This part holds down the removable rotor of a laboratory centrifuge. Staff take it off to wash the rotor, using one common tool and their fingers.

Heights are from the shoulder of the stainless steel hub.
- Hub: M8 x 1.25 stud, threaded from 2 mm up to its end at 14 mm, the last 1 mm chamfered.
- Rotor: glass-filled plastic, top face at 4 mm.
- Between rotor and this part lies a conical spring washer, 16 mm across and 0.6 thick when flat. It takes 500 N to flatten.
- Tool: 8 mm hexagon key, with 2 N m.
- Tube caps stand round it; keep within radius 25 mm.
- It spins at 4,500 rpm, so it must run true.
- It meets water, detergent and 70% ethanol.
- 4,000 a year.

It is turned from 6061-T6 and anodised. Aluminium is light on a spinning shaft, and it avoids stainless steel on stainless steel, which can seize in a thread that is undone often.

The upper 10 mm is a grip 28 across, so that once the key has loosened it, fingers can spin it off. Below is a neck 18 across, which covers the whole 16 mm washer and lifts the grip 6 mm clear of it.

The key's socket is 8.1 across flats and 5 deep. A round hole of 8.3 goes in first, 0.5 deeper, so the broach cuts only the corners and the chips have room.

That leaves 10.5 of thread. The stud reaches 9.4 into it and never touches the key. A torque of 2 N m gives about 2 / (0.2 x 0.008) = 1,250 N, enough to flatten the washer. Over π x 8 x 8.4 x 0.75 = 158 mm² of thread that is 8 MPa. Seat and thread are cut in one chucking, so it presses squarely.

The part in FreeCAD (millimetres):

```python
"""Rotor nut. z = 0 is its seat on the flat washer, 4.6 mm above the hub's shoulder."""

import math

import FreeCAD as App
import Part
from FreeCAD import Vector

STUD_D = 8
NUT_D = 28
NUT_NECK = 18
NUT_H = 16
NUT_GRIP = 10
SOCKET_AF, SOCKET_DEPTH = 8.1, 5  # takes an 8 mm hexagon key, ISO 2936

grip = Part.makeCylinder(NUT_D / 2, NUT_GRIP, Vector(0, 0, NUT_H - NUT_GRIP))
grip = grip.makeChamfer(1, [e for e in grip.Edges if isinstance(e.Curve, Part.Circle)])
neck = Part.makeCylinder(NUT_NECK / 2, NUT_H)
nut = grip.fuse(neck).removeSplitter()

# stud hole and round relief of the socket
nut = nut.cut(Part.makeCylinder(STUD_D / 2, NUT_H))
relief_depth = SOCKET_DEPTH + 0.5
nut = nut.cut(
    Part.makeCylinder(SOCKET_AF / 2 + 0.1, relief_depth, Vector(0, 0, NUT_H - relief_depth))
)

# hexagon socket, with a corner on +x
corner_r = SOCKET_AF / 2 / math.cos(math.radians(30))
points = [
    Vector(
        corner_r * math.cos(math.radians(60 * i)),
        corner_r * math.sin(math.radians(60 * i)),
        NUT_H - SOCKET_DEPTH,
    )
    for i in range(6)
]
hexagon = Part.Face(Part.makePolygon(points + [points[0]]))
nut = nut.cut(hexagon.extrude(Vector(0, 0, SOCKET_DEPTH)))

result = nut.removeSplitter()
Part.show(result)
```
